- Right side of the skirt over a robot's track.
- Datum: x back from the skirt's front, y out from the centre line, z up from the hood's flange.
- The flange is flat at z = 0, from y = 572 to 614. M6 threads below it at y = 600, x = 235, 320, 635 and 1,165 hold flange and skirt together.
- The front panel ends at x = 0, y = 700, z = −298 to −150. A corner plate follows through (151, 700, −24) and (165, 688, 0) to (108.5, 643, 0). From there inward the front panel's top, at z = 0, ends at x = 108.3.
- The tail panel meets this part at (1,705, 700, −346), (1,705, 700, −138) and (1,664, 635, 0).
- The track's outer side is at y = 670. Its ends curve at 140 mm radius about x = 184, z = −314 and x = 1,587, z = −569. It must come off sideways with the skirt on.
- Sun and blown sand. 40 a year.

The neighbours' corners lie on three flat planes, so one sheet of 1.2 mm DC01 with two straight bends joins them: an upright band, a sloping bevel and a level ledge. The bends stiffen a panel 1.7 m long without ribs. It is laser cut, welded to front, corner and tail, and painted.

The ledge reaches in to y = 574.5, so it lies on the hood's flange for about 40 mm. Four 8 mm holes take the M6 screws with 1 mm of play each way, which two welded shells need.

The band is cut away so the track can come off. The edge falls from z = −82 at the front to −346 at the tail, with a 140 mm radius at the front corner. That leaves 26 mm ahead of the track and more than 60 above it. The price is a strip only 18 mm wide at the front, which the weld to the front panel supports.

The part in OpenSCAD (millimetres):

```openscad
// Skirt right.

$fn = 96;

SKIN = 1.2;
SKIN_R = 2;
SKIRT_Y = 700;
SKIRT_L = 1705;
BAND_Z = [-298, -150];
BROW = [94, 632];
CORNER = [165, 688];
CORNER_Z = -24;
TAIL_Z = [-347, -138];
ARCH = [18, -82];
ARCH_R = 140;
TAIL = [1664, 480];
HOOD_X = [110, 1660];
HOOD_Y = 572;
LEDGE_SCREWS = [235, 320, 635, 1165];
LEDGE_Y = 600;
LOOSE = 8;  // the hole for an M6 screw where two weldments meet
eps = 0.01;

function unit(v) = v / norm(v);
function at(f, k) = f[(k + len(f)) % len(f)];

// A facet's corners run counter-clockwise as seen from the side on which the metal lies.
function normal(f) = unit(cross(f[1] - f[0], f[2] - f[0]));
function inward(f, k) = cross(normal(f), unit(at(f, k + 1) - f[k]));
function bend_angle(f, g) = acos(normal(f) * normal(g));
function setback(f, g) = SKIN_R * tan(bend_angle(f, g) / 2);

// How far a bend's end moves along the fold when it follows the free edge from p to q.
function slip(p, q, inward, way, s) = ((q - p) * way) * s / ((q - p) * inward);

// The ends of the bend where edge k of facet f meets edge m of facet g, on the fold line.
function bend_ends(f, k, g, m) =
    let (a = f[k], b = at(f, k + 1), way = unit(b - a), s = setback(f, g),
         u = inward(f, k), v = inward(g, m))
    [a + way * max(slip(a, at(f, k - 1), u, way, s), slip(a, at(g, m + 2), v, way, s)),
     b + way * min(slip(b, at(f, k + 2), u, way, s), slip(b, at(g, m - 1), v, way, s))];

// The edge of a flat beside a bend, reaching slightly into it.
function flat_edge(ends, inward, s) = [for (e = ends) e + inward * (s - eps)];

// The point on the line through p along axis that lies in the plane through a, b and c.
function on_plane(a, b, c, p, axis) =
    let (n = cross(b - a, c - a))
    p + axis * (((a - p) * n) / (axis * n));

CHIN = [0, -SKIRT_Y, BAND_Z[1]];
BROW_END = [BROW[0], -BROW[1], 0];
LEDGE_START = [CORNER[0], -CORNER[1], 0];
BAND_START = on_plane(CHIN, BROW_END, LEDGE_START, [0, -SKIRT_Y, CORNER_Z], [1, 0, 0]);
BAND_END = [SKIRT_L, -SKIRT_Y, TAIL_Z[1]];
LEDGE_END = on_plane(LEDGE_START, BAND_START, BAND_END, [TAIL[0], 0, 0], [0, 1, 0]);
LEDGE_SEAM = on_plane(CHIN, BROW_END, LEDGE_START, [HOOD_X[0] - 1.5, 0, 0], [0, 1, 0]);
LEDGE_INSIDE = HOOD_Y + 2.5;

// Sheet on a flat outline, with the metal on the side of n.
module plate(corners, n) {
    c = len(corners);
    polyhedron(
        points = concat(corners, [for (p = corners) p + n * SKIN]),
        faces = concat(
            [[for (i = [0 : c - 1]) i]],
            [[for (i = [c - 1 : -1 : 0]) c + i]],
            [for (i = [0 : c - 1]) [i, c + i, c + (i + 1) % c, (i + 1) % c]]
        )
    );
}

// The bend where edge k of facet f meets edge m of facet g.
module bend(f, k, g, m) {
    ends = bend_ends(f, k, g, m);
    n = normal(f);
    u = inward(f, k);
    way = unit(ends[1] - ends[0]);
    o = ends[0] + u * setback(f, g) - n * SKIN_R;
    multmatrix([
        [n[0], -u[0], way[0], o[0]],
        [n[1], -u[1], way[1], o[1]],
        [n[2], -u[2], way[2], o[2]],
        [0, 0, 0, 1]
    ])
        rotate_extrude(angle = bend_angle(f, g))
            translate([SKIN_R, 0])
                square([SKIN, norm(ends[1] - ends[0])]);
}

module folded_sheet() {
    band = [[0, -SKIRT_Y, BAND_Z[0]], [SKIRT_L, -SKIRT_Y, TAIL_Z[0]], BAND_END, BAND_START, CHIN];
    bevel = [BAND_START, BAND_END, LEDGE_END, LEDGE_START];
    ledge = [LEDGE_START, LEDGE_END, [TAIL[0], -LEDGE_INSIDE, 0],
             [LEDGE_SEAM[0], -LEDGE_INSIDE, 0], LEDGE_SEAM];

    lower = bend_ends(band, 2, bevel, 0);
    upper = bend_ends(bevel, 2, ledge, 0);
    lower_s = setback(band, bevel);
    upper_s = setback(bevel, ledge);

    union() {
        plate(concat([band[0], band[1]],
                     flat_edge(lower, inward(band, 2), lower_s),
                     [band[4]]), normal(band));
        bend(band, 2, bevel, 0);
        plate(concat(flat_edge([lower[1], lower[0]], inward(bevel, 0), lower_s),
                     flat_edge(upper, inward(bevel, 2), upper_s)), normal(bevel));
        bend(bevel, 2, ledge, 0);
        plate(concat(flat_edge([upper[1], upper[0]], inward(ledge, 0), upper_s),
                     [ledge[2], ledge[3], ledge[4]]), normal(ledge));
    }
}

// the arch over the track
module arch() {
    slope_end = ARCH + 1.2 * ([SKIRT_L, TAIL_Z[0] + 1] - ARCH);
    bottom = TAIL_Z[0] - 3 * ARCH_R;
    translate([0, -SKIRT_Y, 0])
        rotate([90, 0, 0])
            linear_extrude(4 * SKIN, center = true)
                offset(r = ARCH_R, $fn = 360)
                    offset(delta = -ARCH_R)
                        polygon([[ARCH[0], bottom], [slope_end[0], bottom], slope_end, ARCH]);
}

module skirt_left() {
    difference() {
        folded_sheet();
        arch();
        for (x = LEDGE_SCREWS)
            translate([x, -LEDGE_Y, -1])
                cylinder(d = LOOSE, h = SKIN + 2);
    }
}

mirror([0, 1, 0]) skirt_left();
```
